Two of these hold a battery pack in its bay: they link the bay's rear wall to a clamp bar across the pack's outer end.

- The pack weighs 11.5 kg, is 230 mm wide, and measures 275 mm from the rear wall to its outer end with its rubber bumpers relaxed. The bar must press it onto the bumpers.
- M5 studs stand 11 mm out of the rear wall, 124 mm to either side of the pack's middle.
- The clamp bar is 3 mm thick and held by M5 × 12 screws.
- The pack slides past with the rods in place, and must not catch on them.
- The fitter reaches only the outer end of the bay, and has to tighten each rod on its stud from there.
- Knocks of up to 5 g; dry indoor air.
- Four to a robot, 160 a year.

The length does the clamping. At 273.5 mm the rod is 1.5 mm shorter than the pack, so the bar meets the pack first and squeezes its bumpers by up to that much before it seats on the rods.

Bright bar of 12 mm leaves 3 mm between rod and pack, and a good wall round an M5 thread. Both ends are faced and tapped 12 mm deep: the 11 mm stud doesn't bottom, and the bar's screw gets 9 mm. A 5 g knock puts 11.5 × 9.81 × 5 / 2 = 282 N on each rod, or 20 MPa in the M5 thread, so free-cutting steel will do.

To tighten the rod from outside, a 4.5 mm cross hole near the outer end takes a tommy bar. It lies 23.5 mm from the end face, clear of the tapped hole. The ends are chamfered by 0.5 mm, and the rod is zinc plated.

The part in build123d (millimetres):

```python
"""Tie rod. A tommy bar turns it onto its stud."""

import math
from build123d import *

PACK = (275, 230, 132)
ROD_D = 12
ROD_THREAD = (5, 12)
PITCH = {3: 0.5, 4: 0.7, 5: 0.8, 6: 1, 8: 1.25, 10: 1.5}


def level(z):
    return Plane.XY.offset(z)


def underside(z):
    """Looks down; x stays, y turns round."""
    return Plane((0, 0, z), (1, 0, 0), (0, 0, -1))


def shape(corners, grow=0):
    """A face from corners (x, y) or (x, y, radius)."""
    with BuildSketch(mode=Mode.PRIVATE) as s:
        area = sum(p[0] * q[1] - q[0] * p[1] for p, q in zip(corners, [*corners[1:], corners[0]]))
        Polygon(*[p[:2] for p in (corners if area > 0 else corners[::-1])], align=None)
        for p in corners:
            if len(p) > 2:
                fillet(s.vertices().sort_by_distance((p[0], p[1], 0))[0], p[2])
        if grow:
            offset(amount=grow)
    return s.sketch.face()


def chamfered(points):
    """(r, z) corners, with those given as (r, z, chamfer) cut off."""
    out = []
    for k, p in enumerate(points):
        for q in (points[k - 1], points[(k + 1) % len(points)]) if len(p) > 2 else ():
            f = p[2] / math.dist(p[:2], q[:2])
            out.append((p[0] + (q[0] - p[0]) * f, p[1] + (q[1] - p[1]) * f))
        out += [p] * (len(p) == 2)
    return out


def spun(points):
    return Solid.revolve(Plane.XZ * shape(chamfered(points)), 360, Axis.Z)


def turned(points):
    """Revolves an (r, z) outline about z."""
    revolve(Plane.XZ * shape(chamfered(points)), Axis.Z)


def holes(on, points, d, depth, sink=0, counterbore=None):
    """Round holes into a plane, with a 90 degree countersink or a counterbore (diameter, depth)."""
    mouth = [(sink / 2, 0), (d / 2, (d - sink) / 2)] if sink else [(counterbore[0] / 2, 0), (counterbore[0] / 2, -counterbore[1]), (d / 2, -counterbore[1])] if counterbore else [(d / 2, 0)]
    tool = spun([(0, 0.5), (mouth[0][0], 0.5), *mouth[not sink:], (d / 2, -depth), (0, -depth)])
    add([on.location * Pos(*p) * tool for p in points], mode=Mode.SUBTRACT)


def blind(on, points, size, thread):
    """Blind tapped holes: the thread, three pitches of tap drill, and its point."""
    r, deep = round(size - PITCH[size] + 0.001, 1) / 2, thread + 3 * PITCH[size]
    tool = spun([(0, 0.5), (size / 2, 0.5), (size / 2, -thread), (r, -thread), (r, -deep), (0, -deep - r * math.tan(math.radians(20)))])
    add([on.location * Pos(*p) * tool for p in points], mode=Mode.SUBTRACT)


ROD_L, TOMMY_D, TOMMY_Z = PACK[0] - 1.5, 4.5, 250  # short, so that the bar draws the pack onto its rubber bumpers
TIE_ROD = [(0, 0), (ROD_D / 2, 0, 0.5), (ROD_D / 2, ROD_L, 0.5), (0, ROD_L)]

with BuildPart() as p:
    turned(TIE_ROD)
    for end in (level(ROD_L), underside(0)):
        blind(end, [(0, 0)], *ROD_THREAD)
    holes(Plane.YZ.offset(ROD_D / 2), [(0, TOMMY_Z)], TOMMY_D, ROD_D + 1)

result = p.part
```
